On top of a driverless street sweeper, a 1 kg lidar sits on a round steel plate, 118 mm across, whose underside must be held 1,581 mm above the road, over a cross bar of 40 mm square steel tube whose top face is at 1,400 mm. The plate's four M5 screws go in from below, with heads 8.5 mm across on a 66 mm square, and the lidar's cable comes down through a 20 mm hole centred 38 mm from the middle; both must stay free. A mechanic may lean on the lidar with 300 N sideways, 240 mm above the bar, and 150 are needed a year.

The part bridges 181 mm between bar and plate and has to stay out of the way of screws and cable. A length of 40 × 40 × 3 square tube in S235 does it, sawn square and welded at both ends. It is as wide as the bar it stands on.

The section fits under the plate: its faces are 20 mm from the middle, the screw heads begin at 28.7 mm and the cable hole at 28 mm. A 60 mm tube would cover the edge of the cable hole.

Leaning on the lidar gives 300 N × 240 mm = 72 N m at the foot. With a section modulus of about 4,900 mm³ that is 15 MPa, so strength doesn't decide the size. It needs no holes and no machining.

The model, in FreeCAD:

```python
"""Mast. Its foot is z = 0: the cross bar's top face, 1,400 mm above the road."""

import FreeCAD as App
import Part
from FreeCAD import Vector

CONE_TOP = 1590
CONE_WALL = 3
TUBE, TUBE_WALL, TUBE_R = 40, 3, 4
WALL_T = 6
POST_TOP = 1360


def rounded_bar(size, radius, length):
    bar = Part.makeBox(size, size, length, Vector(-size / 2, -size / 2, 0))
    corners = [e for e in bar.Edges if e.BoundBox.ZLength > length / 2]
    return bar.makeFillet(radius, corners)


def tube(length, size=TUBE, wall=TUBE_WALL):
    outside = rounded_bar(size, TUBE_R, length)
    inside = rounded_bar(size - 2 * wall, TUBE_R - wall, length)
    return outside.cut(inside)


mast = tube(CONE_TOP - CONE_WALL - WALL_T - POST_TOP - TUBE)

result = mast
Part.show(result)
```
